In a small race car robot the battery lies across a flat chassis plate. This part holds the battery, a damper's foot and the rear of a deck. Origin: the plate's top, under the battery's centre; x across, y rearward, z up, in mm.

- Battery: 135 (x) x 47 x 24, long edges fully rounded, 320 g. It pulls with up to twice its weight, 6.3 N, in any direction, and is changed by hand.
- Two bought bands, 4.8 x 1.3, tie it down. They must stay above the plate's underside, z = -3.
- Plate: edges at x = ±32; 3.4 holes at (±26, -23) and (±26, 30.5).
- Keep clear: a leaf spring's foot and nuts, x = ±21, y = -26.5 to -16.5, up to z = 3.2. Its blade, x = ±9, runs on rearward under the damper, with its top at z = 0.8.
- Damper: 9 mm foot at (0, 30.5), z = 13. Its M3 screw comes from below, head seated at z = 2.7. The head, 2.4 high, is the leaf's rear pivot and presses it down by 0.5.
- Deck: underside at z = 45, holes above the rear plate holes.
- One a year.

One piece has to join a battery seat, a bridge and two posts. Printed in PA12 powder, it needs neither a mould nor supports.

Two saddles, 8 mm wide at x = ±26, stand 1 mm clear of the leaf's foot. Their floors are 4 mm up, 0.8 mm above the nuts. The battery has 0.5 mm of room in front and behind. The front wall is 3 mm thick; the rear one is 12.5 mm, because it also carries the bridge and the deck posts.

A rail 22 mm wide runs out from each saddle to a lip 6 mm above the battery's underside. The battery lifts over it by hand. At 6.3 N the 3 mm lip sees about 6.3 x 6/33 = 1.1 MPa.

The bands pass under the rails at x = ±42.5, outside the plate, in grooves 1.5 mm deep. Under the rail, each band lies wholly in its groove, well above the plate's underside.

The bridge is 5 mm thick, with a 9 mm boss reaching down to the screw head's seat. Holes of 2.3 mm take tapping screws.

CAD program (CadQuery, mm):

```python
"""Battery cradle. Two saddles, joined by the bridge that carries the damper. A rail runs out from each, with a groove for its band and a lip at the pack's end.
The solid's z = 0 is the plate's top; its y = 0 lies 97.5 in front of the battery's centre. Heights in the constants count from the ground, 8 below the plate's top."""

import cadquery as cq

SIDES = (1, -1)  # left, right
ON = (True, True, False)
M3_CLEAR = 3.4
PILOT = 2.3
PRINT_ROOM = 0.5
PLATE_Z = 5
PLATE_T = 3
PLATE_TOP = PLATE_Z + PLATE_T
PACK_L, PACK_W, PACK_H, PACK_Y, PACK_Z = 135, 47, 24, 97.5, 24
BAND_X = 42.5
BAND_W = 4.8
CRADLE_X, CRADLE_W, CRADLE_WALL, CRADLE_BACK, CRADLE_HORN, CRADLE_TOP = 26, 8, 3, 134, 27, 40
RAIL_W, RAIL_EDGE, RAIL_GROOVE, RAIL_LIP = 22, 1, 1.5, 6
PACK_LOW = PACK_Z - PACK_H / 2
BRIDGE_Z, BRIDGE_T, DAMPER_Y = 16, 5, 128
CRADLE_SCREWS = [(s * CRADLE_X, y) for s in SIDES for y in (74.5, DAMPER_Y)]
DECK_TOP = 57
DECK_T = 4
DECK_Z = DECK_TOP - DECK_T
POST_D = 7
CRADLE_POSTS = [(s * CRADLE_X, DAMPER_Y) for s in SIDES]
LEAF_T = 0.8
LEAF_PRESET = 0.5
FULCRUM_Z, FULCRUM_D = PLATE_TOP + LEAF_T - LEAF_PRESET + 2.4, 9  # the damper screw's head, 2.4 high, is the leaf spring's rear pivot, and presses it down by LEAF_PRESET


def rail(x, length, low):
    return (
        cq.Workplane(origin=(x, PACK_Y, (low + PACK_LOW) / 2 - PLATE_TOP))
        .box(length, RAIL_W, PACK_LOW - low)
        .edges("|X")
        .fillet(RAIL_EDGE)
    )


front, middle, floor = PACK_Y - PACK_W / 2 - PRINT_ROOM - CRADLE_WALL, PACK_Z + PRINT_ROOM - PLATE_TOP, PACK_LOW - PLATE_TOP
horn, high, end = CRADLE_HORN - PLATE_TOP, CRADLE_TOP - PLATE_TOP, PACK_L / 2 + PRINT_ROOM
pack_front, pack_back = PACK_Y - PACK_W / 2 - PRINT_ROOM, PACK_Y + PACK_W / 2 + PRINT_ROOM
pack_r = PACK_H / 2 + PRINT_ROOM

# bridge, with the fulcrum under it
cradle = (
    cq.Workplane(origin=(0, DAMPER_Y, BRIDGE_Z - PLATE_TOP))
    .box(2 * CRADLE_X, 2 * (CRADLE_BACK - DAMPER_Y) - 1, BRIDGE_T, centered=ON)
    .faces("<Z")
    .workplane()
    .circle(FULCRUM_D / 2)
    .extrude(BRIDGE_Z - FULCRUM_Z)
    .faces(">Z")
    .workplane()
    .hole(M3_CLEAR)
)

for s in SIDES:
    saddle = (
        cq.Workplane("YZ", origin=(s * CRADLE_X, 0, 0))
        .moveTo(front, 0)
        .lineTo(CRADLE_BACK, 0)
        .lineTo(CRADLE_BACK, high)
        .lineTo(pack_back, high)
        .lineTo(pack_back, middle)
        .tangentArcPoint((pack_back - pack_r, floor), relative=False)
        .lineTo(pack_front + pack_r, floor)
        .tangentArcPoint((pack_front, middle), relative=False)
        .lineTo(pack_front, horn)
        .lineTo(front, horn)
        .close()
        .extrude(CRADLE_W / 2, both=True)
    )
    groove = cq.Workplane(origin=(s * BAND_X, PACK_Y, 0)).box(BAND_W + 2 * PRINT_ROOM, RAIL_W, floor, centered=ON)
    lip = cq.Workplane(origin=(s * (end + CRADLE_WALL / 2), PACK_Y, floor / 2)).box(
        CRADLE_WALL, RAIL_W, floor / 2 + RAIL_LIP, centered=ON
    )
    cradle = (
        cradle.union(saddle)
        .union(rail(s * (CRADLE_X + end + CRADLE_WALL) / 2, end + CRADLE_WALL - CRADLE_X, PLATE_TOP))
        .cut(groove)
        .union(rail(s * BAND_X, BAND_W + 2 * PRINT_ROOM, PLATE_TOP + RAIL_GROOVE))
        .union(lip)
    )

posts = cq.Workplane(origin=(0, 0, high)).pushPoints(CRADLE_POSTS).circle(POST_D / 2).extrude(DECK_Z - CRADLE_TOP)
post_pilots = cq.Workplane(origin=(0, 0, DECK_Z - PLATE_TOP)).pushPoints(CRADLE_POSTS).circle(PILOT / 2).extrude(-11)
screw_pilots = cq.Workplane().pushPoints(CRADLE_SCREWS).circle(PILOT / 2).extrude(7.2)

result = cradle.union(posts).cut(post_pilots).cut(screw_pilots)
```
